- Joins the shoulder and elbow joints of a robot arm, whose axes are parallel and 403.1 mm apart. Datum: the shoulder axis is y, and z points to the elbow.
- Shoulder output: a 92 mm round head with its face at y = 97, eight M5 threads on a 77 mm circle, 9.5° either side of x and z, and a 3 mm pin on that circle toward +x. The 110 mm gear behind it stands inside this link.
- Elbow output: a 76 mm head with its face at y = 102, eight M5 threads on a 62 mm circle at like angles, and a 3 mm pin on 68 mm toward −x. Its gear is 90 mm.
- The neighbouring links end at y = 58. Each carries a rubber lip seal that runs on this link's end face, on a circle of about 115 mm at the shoulder and 95 mm at the elbow.
- Cables pass through the middle of both heads and along the link. Fitters must reach screws and cables from +y.
- Peaks: 204 N m at the shoulder, about y or sideways; 107 N m at the elbow.
- IP54, smooth outside. 1,000 a year, and light, since the shoulder carries it.

Both joints push in from the same side, so the arm is a hollow beam with an internal web at each end. I cast it in A356-T6 in sand, round a core; the yearly number pays for patterns only.

Each web is 7 mm thick behind the joint's head and 9 mm round it. It has a 3 mm pilot in a raised land for the joint's head, and eight screws from the open side. Its middle is sunk, with an 18 mm hole for the cables.

A face left as sand-cast would wear the seals' lips and let water past. So both end faces are milled to Ra 1.6 and masked from the paint.

At the waist, taken as a 78 mm tube with the 3.4 mm wall, 204 N m gives 204,000 / (π/4 × 74.6² × 3.4) = 14 MPa, with 74.6 mm as the wall's mean diameter. The two access openings decide the rest. A web that stopped dead at the wall would gather stress beside their corners. So both webs run on along the side walls and fade out in arcs of 56 and 52 mm radius, and the shoulder-end opening has a bead of 8 × 13 mm under its rim. Covers close both openings on M3 lugs.

The part in build123d (millimetres):

```python
"""Upper arm."""

import math
from dataclasses import dataclass
from functools import cache
from itertools import accumulate
from build123d import *

LINK_LENGTH = 400  # J2 (the shoulder) to J3 (the elbow), measured along the upright arm; J3 stands ELBOW_OFFSET aside
ELBOW_OFFSET = 50
ARM_SPAN = math.hypot(LINK_LENGTH, ELBOW_OFFSET)
ARM_WALL = 3.4
JOINT_GAP = 1
SEAM_GAP = 1
SLIDE = 0.1  # play of a joint's head in its pilot, on the diameter
SPIGOT_PLAY = 0.02  # a link's skirt slides onto its torque sensor, as H6 on g6
EDGE = 0.4  # lead-in chamfer
SIDE_FACE = 58  # y at which the neighbouring links end
PITCH = {2: 0.4, 2.5: 0.45, 3: 0.5, 4: 0.7, 5: 0.8, 6: 1, 8: 1}  # M8 is the fine thread of panel fittings
TAP_DRILL = {2: 1.6, 2.5: 2.05, 3: 2.5, 4: 3.3, 5: 4.2, 6: 5, 8: 7}
CLEARANCE = {2: 2.4, 2.5: 2.9, 3: 3.4, 4: 4.5, 5: 5.5, 6: 6.6, 8: 9}
HEAD_D = {2: 3.8, 2.5: 4.5, 3: 5.5, 4: 7, 5: 8.5, 6: 10}  # ISO 4762
ARM_FACE = SIDE_FACE + JOINT_GAP
UPPER_ARM = (
    (ARM_FACE, 61, ARM_FACE, -61, 0, 61, 0, 0),
    (63, 62, 88, -61, 0, 61, 0, 0),
    (66, 65, 121, -48, 0, 60.5, 0.05, 0),
    (69, 72, 143, -9, 1, 59, 0.08, 1),
    (71, 86, 150, 44, 2.5, 57, 0.07, 3),
    (72, 112, 151, 100, 6.5, 53, 0.04, 5),
    (72, 155, 151, 155, 12, 50, 0.03, 6),
    (72, 205, 150, 205, 18, 49.5, 0.03, 5),
    (72, 255, 149, 255, 23, 50, 0.03, 2),
    (71, 298, 148, 310, 23, 51, 0.04, -4),
    (69.5, 325, 147, 362, 18, 52, 0.08, -11),
    (68, 339, 142, 408, 10, 53, 0.11, -16),
    (65.5, 345.5, 121, 444, 3, 54, 0.08, -18),
    (62.5, 348, 89, 457, 0, 55, 0.01, -18),
    (ARM_FACE, ARM_SPAN - 55, ARM_FACE, ARM_SPAN + 55, 0, 55, 0, -18),
)


@dataclass(frozen=True)
class Cover:
    """A cover that is cut from a link's skin, and comes off along y."""

    skin: tuple
    side: int  # the way it comes off
    turn: float  # its middle line, turned about y
    edge: tuple  # its parting seen from the side: y, z, corner radius
    screws: tuple  # x, y of the pad, z, and the way to the nearest wall
    free: int = 0  # how many of the first bosses stand free of the wall
    notched: bool = False  # the other screws lie in open notches, for a steep wall would end in a feather edge over a round recess
    beaded: bool = False  # the link has a bead under its rim, round the opening's corners


LOWER_ARM_COVER = Cover(
    UPPER_ARM, 1, 0, ((114, -130, 0), (114, 56, 18), (220, 84, 0)),
    ((42, 114, -23, -30), (-41, 114, -23, 210), (53, 114, 26, 0), (-51, 114, 26, 180)), beaded=True,
)
UPPER_ARM_COVER = Cover(
    UPPER_ARM, 1, 0, ((120, 530, 0), (120, 356, 14), (220, 330, 0)),
    ((33, 120, 424, 45), (-33, 120, 418, 150), (54, 120, 380, 15), (-35, 120, 376, 200)),
)
LUG_D = 10
LUG_H = 12
BEAD_T, BEAD_W = 8, 14  # a rim's bead, from the skin and from the parting
QUARTERS = (0, 90, 180, 270)
DIAGONALS = (45, 135, 225, 315)
BEARING_W = 7
SPRING_H, SPRING_LIP = 1.5, 1
NECK_H = 5
TUBE_WALL = 1
BOARD_T = 1.6
BOARD_POST = 4
NOTCH_ANGLES = (215, 325)
PROBE_LEAD = 2.2
HUB_H = 4
ENCODER_GAP = 2  # from the rings to the reader's board
CARRIER_FLOOR = 3


@dataclass(frozen=True)
class Core:
    """Shaft, bearings, brake, encoders, carrier and board; gear sizes 20 and 25 share the large set."""

    name: str
    tube_d: float
    bore: float  # of the motor shaft
    seal_d: float
    front: tuple  # bearing: bore, outside
    rear: tuple
    hub: tuple
    stack: float  # length of the stator's iron
    winding: float  # overhang of the winding at each end
    shaft_top: float
    nose: tuple  # the shaft's end, under its seal and in the wave generator; the seal's outside
    cam_screw: float
    cam_web: float  # the wave generator, under its screws' heads
    shaft_material: str
    brake_d: float
    brake_h: float
    brake_pcd: float
    brake_screw: float
    encoder_d: float
    lead_hole: float
    post_pcd: float
    carrier_d: float
    board_d: float
    pad: tuple  # the thermal pad: length, width
    bridge_y: float  # the row of MOSFETs over it
    cable_d: float  # a core of the trunk that leaves this joint
    phase_d: float

    tube_bore = property(lambda c: c.tube_d - 2 * TUBE_WALL)
    iron_top = property(lambda c: -BEARING_W - 1 - c.winding)
    floor = property(lambda c: c.iron_top - c.stack - c.winding - 1)
    back = property(lambda c: c.floor - BEARING_W - SPRING_H - SPRING_LIP)
    rear_face = property(lambda c: Pos(0, 0, c.back) * Rot(180, 0, 0))
    magnet_seat = property(lambda c: c.rear[0] + 3)
    tail_d = property(lambda c: c.rear[0] - 0.5)
    tail_flats = property(lambda c: c.rear[0] - 2)
    ring_seat = property(lambda c: c.rear[0] - 3)
    cam_pcd = property(lambda c: (c.nose[0] + c.seal_d) / 2)
    cam_screw_length = property(lambda c: c.cam_web + 5)
    carrier_bore = property(lambda c: c.brake_d + 1)
    floor_r = property(lambda c: c.carrier_bore / 2 - 0.8)
    lead_r = property(lambda c: (c.carrier_bore + c.lead_hole) / 2 + 0.1)
    probe = property(lambda c: c.rear_face * Rot(0, 0, NOTCH_ANGLES[0]) * Pos(c.carrier_bore / 2 + 1.2, 0, 0))
    bead = property(lambda c: c.probe * Pos(0, 0, c.back - c.floor - 0.3) * Rot(0, 45, 0) * Pos(0, 0, -PROBE_LEAD))
    reader_pcd = property(lambda c: c.encoder_d + 6.5)
    pad_y = property(lambda c: c.hub[1] / 2 + 2.5 + c.pad[1] / 2)
    # heights over the motor's rear face
    shoulder = property(lambda c: c.brake_h + 0.5)
    tail_h = property(lambda c: c.shoulder + HUB_H)
    track = property(lambda c: c.tail_h + 2.5)
    tube_end = property(lambda c: c.track + HUB_H)
    hub_bearing = property(lambda c: c.tube_end + 1)
    reader = property(lambda c: c.track + ENCODER_GAP)
    deck = property(lambda c: c.reader + BOARD_T + CARRIER_FLOOR)
    board = property(lambda c: c.deck + BOARD_POST)


LARGE = Core("large", tube_d=15, bore=19, seal_d=21, front=(30, 42), rear=(25, 37), hub=(15, 21), stack=16, winding=5, shaft_top=20,
             nose=(30, 37), cam_screw=2.5, cam_web=3,
             shaft_material="alloy steel 42CrMo4", brake_d=54, brake_h=16, brake_pcd=47, brake_screw=25, encoder_d=40, lead_hole=5,
             post_pcd=62, carrier_d=68, board_d=70, pad=(32, 8), bridge_y=20.5, cable_d=2.3, phase_d=2)


@dataclass(frozen=True)
class Size:
    """A joint size, named after the hat-type strain wave gear that it is built round."""

    name: str
    core: Core
    gear_d: float
    ring_h: float
    gear_h: float
    spline_d: float
    flex_d: float
    pilot_d: float
    outer_pcd: float
    inner_pcd: float
    screw: float
    count: int
    spline_count: int
    mount_length: float
    gear_screw_length: float
    sensor_screw_length: float
    plate_t: float
    flange_t: float
    seat_d: float
    seat_t: float
    insert: tuple  # the threaded inserts of a deep seat: outside thread, its pitch, drill
    key_screw: float
    stator_d: float
    stator_bore: float
    housing_d: float
    sensor_d: float
    head_d: float  # the spigot of the next link
    o_rings: tuple  # their bores: under the flexspline's brim, on the circular spline
    floor_t: float
    head_t: float
    link_screw: float
    pin: float
    pin_length: float
    pin_pcd: float
    radial: tuple  # angles of the next link's screws round the spigot
    radial_z: float
    radial_screw: tuple  # its length, and how much of that lies in the link
    axial: tuple  # angles of a web's screws
    ratio: int
    rated: float
    peak: float

    pitch = property(lambda s: 360 / s.count)
    angles = property(lambda s: [(k + 0.5) * s.pitch for k in range(s.count)])
    spline_angles = property(lambda s: s.angles if s.spline_count == s.count else [k * 360 / s.spline_count for k in range(s.spline_count)])
    output_angles = property(lambda s: [a for a in s.spline_angles if a not in QUARTERS])  # four of sixteen give way to the link's screws
    seat = property(lambda s: -s.plate_t - s.flange_t)
    spigot_d = property(lambda s: s.head_d - SPIGOT_PLAY if s.radial else s.head_d)
    neck_r = property(lambda s: (s.inner_pcd - HEAD_D[s.screw]) / 2 - 0.75)
    neck_z = property(lambda s: s.gear_h + s.floor_t)
    head_z = property(lambda s: s.neck_z + NECK_H)
    top = property(lambda s: s.head_z + s.head_t)
    head_room = property(lambda s: max(s.core.shaft_top + s.core.cam_web + s.core.cam_screw + 1 - s.gear_h, 0))  # over the cam's screws
    pin_proud = property(lambda s: s.pin_length - PIN_SEAT)
    gear_screw_z = property(lambda s: s.seat + 0.5 + s.gear_screw_length)
    pin_angle = property(lambda s: 0 if s.axial else 11)


def in_pairs(angles, spread):
    return tuple(a + side * spread for a in angles for side in (-1, 1))


SIZE25 = Size("25", LARGE, gear_d=110, ring_h=22, gear_h=34, spline_d=85, flex_d=63, pilot_d=88, outer_pcd=102, inner_pcd=77,
              screw=4, count=12, spline_count=16, mount_length=40, gear_screw_length=25, sensor_screw_length=20, plate_t=4, flange_t=5,
              seat_d=92, seat_t=8, insert=(6.5, 0.75, 6.1), key_screw=3, stator_d=76, stator_bore=48, housing_d=82,
              sensor_d=92, head_d=92, o_rings=(92, 68), floor_t=4, head_t=11, link_screw=5, pin=3, pin_length=20, pin_pcd=77,
              radial=in_pairs(DIAGONALS, 11.25), radial_z=48.6, radial_screw=(12, 5), axial=in_pairs(QUARTERS, 9.5), ratio=120, rated=87, peak=204)
SIZE20 = Size("20", LARGE, gear_d=90, ring_h=20.5, gear_h=29, spline_d=70, flex_d=51, pilot_d=70, outer_pcd=84, inner_pcd=62,
              screw=3, count=12, spline_count=16, mount_length=35, gear_screw_length=25, sensor_screw_length=16, plate_t=3, flange_t=4,
              seat_d=76, seat_t=7, insert=(), key_screw=2.5, stator_d=60, stator_bore=38, housing_d=68,
              sensor_d=76, head_d=76, o_rings=(74, 54), floor_t=4, head_t=10, link_screw=5, pin=3, pin_length=20, pin_pcd=68,
              radial=(), radial_z=0, radial_screw=(0, 0), axial=in_pairs(QUARTERS, 9.5), ratio=100, rated=52, peak=107)
PIN_SEAT = 6
ARM_WEB, ARM_PILOT, ARM_LAND, SPOT_FACE = 7, 3, 3, 1.5
J2_HORNS, J3_HORNS = (5, 120, 56), (22, 294, 52)  # x, z and radius of the hollow arc in which each web of the upper arm ends
DISH_DEPTH, DISH_T, DISH_HOLE, TOOLING_PCD = 5.5, 4, 18, 32
SIDEWAYS = Rot(-90, 0, 0)
J2_IN_SHOULDER = J2_IN_ARM = Pos(0, 43, 0) * SIDEWAYS
J3_AXIS = Pos(0, 54, 0) * SIDEWAYS
J3_IN_ELBOW = J3_AXIS * Rot(0, 0, 210)  # the elbow joint, as it lies in the next link
J3_IN_ARM = Pos(0, 0, ARM_SPAN) * J3_AXIS * Rot(0, 0, 180)  # the harness lies untwisted near mid-travel
MOUTH2 = SIDE_FACE - J2_IN_SHOULDER.position.Y
MOUTH3 = SIDE_FACE - J3_IN_ELBOW.position.Y


@dataclass(frozen=True)
class Holes:
    """Like holes; each goes down -z from its place. kind: drill, flat (flat-bottomed), mill (a plunged end mill), ream or tap."""

    name: str
    places: list
    d: float
    depth: float
    kind: str = "drill"
    through: bool = False
    above: float = 0  # how far over its place the metal may begin
    sink: float = 0  # diameter of a countersink at its place

    drill_d = property(lambda h: TAP_DRILL[h.d] if h.kind == "tap" else round(h.d - 0.2, 1) if h.kind == "ream" else h.d)
    run_out = property(lambda h: 0 if h.through else 3 * PITCH[h.d] if h.kind == "tap" else 1 if h.kind == "ream" else 0)


def on_circle(pcd, angles, z=0, at=Pos(), flip=False):
    """Places on a pitch circle that look along +z, or -z if flipped."""
    return [at * Rot(0, 0, a) * Pos(pcd / 2, 0, z) * Rot(180 * flip, 0, 0) for a in angles]


def half_section(points):
    """The sketch of a turned shape from (radius, z) corners."""
    with BuildSketch(Plane.XZ) as sketch:
        with BuildLine():
            Polyline(*points, close=True)
        make_face()
    return sketch.sketch


def turned(points, at=Pos()):
    """A solid of revolution, to add or to cut with."""
    return Solid.revolve(half_section(points).face(), 360, Axis.Z).moved(at)


def ring(bore, outside, z0, z1):
    """Corners of a plain ring or disc."""
    return [(bore / 2, z0), (outside / 2, z0), (outside / 2, z1), (bore / 2, z1)]


def drill(*patterns):
    """Cuts hole patterns in the part that is being built."""
    for h in patterns:
        r, pilot, end = h.d / 2, h.drill_d / 2, h.depth + h.run_out
        mouth = [(h.sink / 2 + h.above, h.above), (r, r - h.sink / 2)] if h.sink else [(r, h.above)]
        points = [(0, h.above), *mouth, (r, -h.depth)]
        if h.run_out:
            points += [(pilot, -h.depth), (pilot, -end)]
        points.append((0, -end if h.through or h.kind in ("flat", "mill") else -end - 0.6 * pilot))
        tool = turned(points)
        add([tool.moved(at) for at in h.places], mode=Mode.SUBTRACT)


def faired(rows, wall=0, count=25):
    """Rows at even steps on splines through the given ones, set in by a wall's thickness."""
    run = [0, *accumulate(math.dist(a[:2], b[:2]) + math.dist(a[2:4], b[2:4]) for a, b in zip(rows, rows[1:]))]
    curves = [Edge.make_spline([Vector(v, s) for v, s in zip(column, run)], parameters=run).geom_adaptor() for column in zip(*rows)]
    out = []
    for k in range(count):
        s = run[-1] * k / (count - 1)
        row, rate = [c.Value(s).X() for c in curves], [c.DN(s, 1).X() for c in curves]
        across = Vector(row[2] - row[0], row[3] - row[1])
        for i, inward in ((0, across), (2, -across)):
            normal = Vector(rate[i + 1], -rate[i]).normalized()
            normal *= math.copysign(1, normal.dot(inward)) * wall
            row[i], row[i + 1] = row[i] + normal.X, row[i + 1] + normal.Y
        row[5] -= wall
        out.append(row)
    return out


@cache
def skin(rows, wall=0):
    """A link's flowing body, lofted through its sections; with a wall, the room inside it."""
    round_arc, sections = 0.552, []  # the handle length at which a cubic follows a quarter ellipse
    for y0, z0, y1, z1, x, half, fuller, swing in faired(rows, wall):
        middle = Vector(x, (y0 + y1) / 2, (z0 + z1) / 2)
        u, v = (way.rotate(Axis.Y, swing) for way in (Vector(0, y0 - y1, z0 - z1) / 2, Vector(half, 0, 0)))
        quarters = ((u, v, round_arc), (v, -u, round_arc + fuller), (-u, -v, round_arc + fuller), (-v, u, round_arc))
        sections.append(Wire([Edge.make_bezier(*(middle + p for p in (a, a + b * f, b + a * f, b))) for a, b, f in quarters]))
    return Solid.make_loft(sections)


@dataclass(frozen=True)
class Seat:
    """A machined bore: (radius, z) corners from its face inward, and the cast collar (radius, z0, z1) that it is cut in."""

    at: Location
    bore: list
    collars: list
    outside: float  # radius of its face
    bored: bool = False  # its first stretch is finished with a boring head


def web_seat(s, at, mouth, outside):
    """Clears the gear, and takes a torque sensor's head in the recess of a web. The land round the recess stands proud of the cast face, and is faced."""
    face, clear, pilot, way = mouth + JOINT_GAP, s.gear_d / 2 + 1, (s.head_d + SLIDE) / 2, s.neck_r - 4
    land, sweep = s.top - ARM_PILOT, pilot + ARM_LAND + 1.5
    corners = [(clear + EDGE, face), (clear, face + EDGE), (clear, face + 18), (sweep, face + 18), (sweep, land), (pilot, land), (pilot, s.top),
               (way, s.top), (way, s.top + 0.5)]
    collars = [(outside + 2, face - 5, face + 6), (outside + 8, land + 1, s.top + ARM_WEB), (pilot + ARM_LAND, land, s.top),
               (way + 2, s.top, s.top + DISH_DEPTH + DISH_T)]
    return Seat(at, corners, collars, outside)


def web_dish(s, at):
    """The sunk middle of a web, with the cable's hole."""
    rim, floor = s.neck_r - 5.5, s.top + DISH_DEPTH
    return turned([(0, s.top - 1), (rim, s.top - 1), (rim, floor), (DISH_HOLE / 2, floor), (DISH_HOLE / 2, floor + 6), (0, floor + 6)], at)


def web_horns(s, at, x, z, r):
    """The web runs on along both side walls, past the corners of the cover's opening, and fades into them round a hollow arc"""
    land = s.top - ARM_PILOT + 1
    axis = (at * Pos(0, 0, land)).position
    with BuildPart() as horns:
        with BuildSketch(Plane.XZ.offset(-axis.Y)):
            with Locations((x, (axis.Z + z) / 2)):
                Rectangle(3 * r, abs(z - axis.Z))
            with Locations((x, z)):
                Circle(r, mode=Mode.SUBTRACT)
        extrude(amount=land - s.top - ARM_WEB)
    return horns.part


def web_screws(s, at):
    return on_circle(s.inner_pcd, s.axial, s.top + ARM_WEB - SPOT_FACE, at)


def web_holes(s, at):
    return [
        Holes("spot faces", on_circle(s.inner_pcd, s.axial, s.top + ARM_WEB, at), 10, SPOT_FACE, "mill"),
        Holes("web screws", web_screws(s, at), CLEARANCE[s.link_screw], ARM_WEB - SPOT_FACE, through=True),
        Holes("tooling holes", on_circle(TOOLING_PCD, (0, 180), s.top + DISH_DEPTH, at, True), CLEARANCE[5], DISH_T, through=True),
        Holes("output pin", on_circle(s.pin_pcd, [s.pin_angle], s.top + ARM_WEB, at), s.pin + 0.2, ARM_WEB, through=True),
    ]


def cover_outline(cover, gap):
    """The cover's side of its parting, seen from the side; gap moves the parting into the link."""
    (y0, z0, _), (y1, z1, radius), (y2, z2, _) = cover.edge
    dy, dz = -cover.side * gap, gap * math.copysign(1, z1 - z0)
    outline = Face(Wire.make_polygon([(-150, y0 + dy, z0), (-150, y1 + dy, z1 + dz), (-150, y2, z2 + dz), (-150, y2, z0)]))
    return outline.fillet_2d(radius + gap, [outline.vertices().sort_by_distance((-150, y1, z1))[0]])


def cover_side(cover, gap=0):
    return Solid.extrude(cover_outline(cover, gap), (300, 0, 0)).moved(Rot(0, cover.turn, 0))


def cover_pads(cover, lift=0):
    """Where the cover's screws pass its parting: z the way it comes off, x toward the nearest wall."""
    ways = [(Vector(x, y, z), Vector(1, 0, 0).rotate(Axis.Y, -a)) for x, y, z, a in cover.screws]
    return [Rot(0, cover.turn, 0) * Plane(at, x_dir=way, z_dir=(0, cover.side, 0)).location * Pos(0, 0, lift) for at, way in ways]


def lug(d, z0, z1, taper=0, reach=18):
    """A round-nosed rib from a screw to the wall."""
    with BuildPart() as rib:
        with BuildSketch(Plane.XY.offset(z0)):
            with Locations((reach / 2, 0)):
                SlotCenterToCenter(reach, d)
        extrude(amount=z1 - z0, taper=taper)
    return rib.part


def cover_lugs(cover):
    return [at * lug(LUG_D, -LUG_H, 14) for at in cover_pads(cover)]


def rim_bead(cover):
    """Runs from the last two lugs round the end of the opening, whose corners take the sideways torque when the arm is stretched out"""
    lugs = sum(z for _, _, z, _ in cover.screws[-2:]) / 2
    onward = Plane((0, 0, lugs), z_dir=(0, 0, cover.edge[1][1] - lugs))
    return cover_side(cover, BEAD_W).split(onward) - skin(cover.skin, BEAD_T)


def cover_holes(cover):
    return [Holes("cover screws", cover_pads(cover, -SEAM_GAP), 3, 6.5, "tap")]


@dataclass
class Casting:
    outside: Solid
    inside: Solid
    seats: list
    holes: list
    covers: tuple = ()
    lugs: tuple = ()
    recesses: tuple = ()
    dishes: tuple = ()

    def room(self):
        """The cored hollow, less the collars of the seats and the lugs."""
        room = self.inside
        for bead in (rim_bead(cover) for cover in self.covers if cover.beaded):
            room = room.cut(bead)
        for seat in self.seats:
            for r, z0, z1 in seat.collars:
                room = room.cut(turned(ring(0, 2 * r, z0, z1), seat.at * Rot(0, 0, 10)))
        for rib in (*self.lugs, *(rib for cover in self.covers for rib in cover_lugs(cover))):
            room = room.cut(rib)
        for dish in self.dishes:
            room = room.fuse(dish)
        return room


def upper_arm_casting():
    seats = [web_seat(SIZE25, J2_IN_ARM, MOUTH2, UPPER_ARM[0][5]), web_seat(SIZE20, J3_IN_ARM, MOUTH3, UPPER_ARM[-1][5])]
    holes = [*web_holes(SIZE25, J2_IN_ARM), *web_holes(SIZE20, J3_IN_ARM), *cover_holes(LOWER_ARM_COVER), *cover_holes(UPPER_ARM_COVER)]
    return Casting(skin(UPPER_ARM), skin(UPPER_ARM, ARM_WALL), seats, holes, (LOWER_ARM_COVER, UPPER_ARM_COVER),
                   lugs=(web_horns(SIZE25, J2_IN_ARM, *J2_HORNS), web_horns(SIZE20, J3_IN_ARM, *J3_HORNS)),
                   dishes=(web_dish(SIZE25, J2_IN_ARM), web_dish(SIZE20, J3_IN_ARM)))


casting = upper_arm_casting()

with BuildPart() as link:
    add(casting.outside)
    for cover in casting.covers:
        add(cover_side(cover, SEAM_GAP), mode=Mode.SUBTRACT)
    add(casting.room(), mode=Mode.SUBTRACT)
    for seat in casting.seats:
        add(turned([(0, seat.bore[0][1]), *seat.bore, (0, seat.bore[-1][1])], seat.at), mode=Mode.SUBTRACT)
    for recess in casting.recesses:
        add(recess, mode=Mode.SUBTRACT)
    drill(*casting.holes)

result = link.part
```
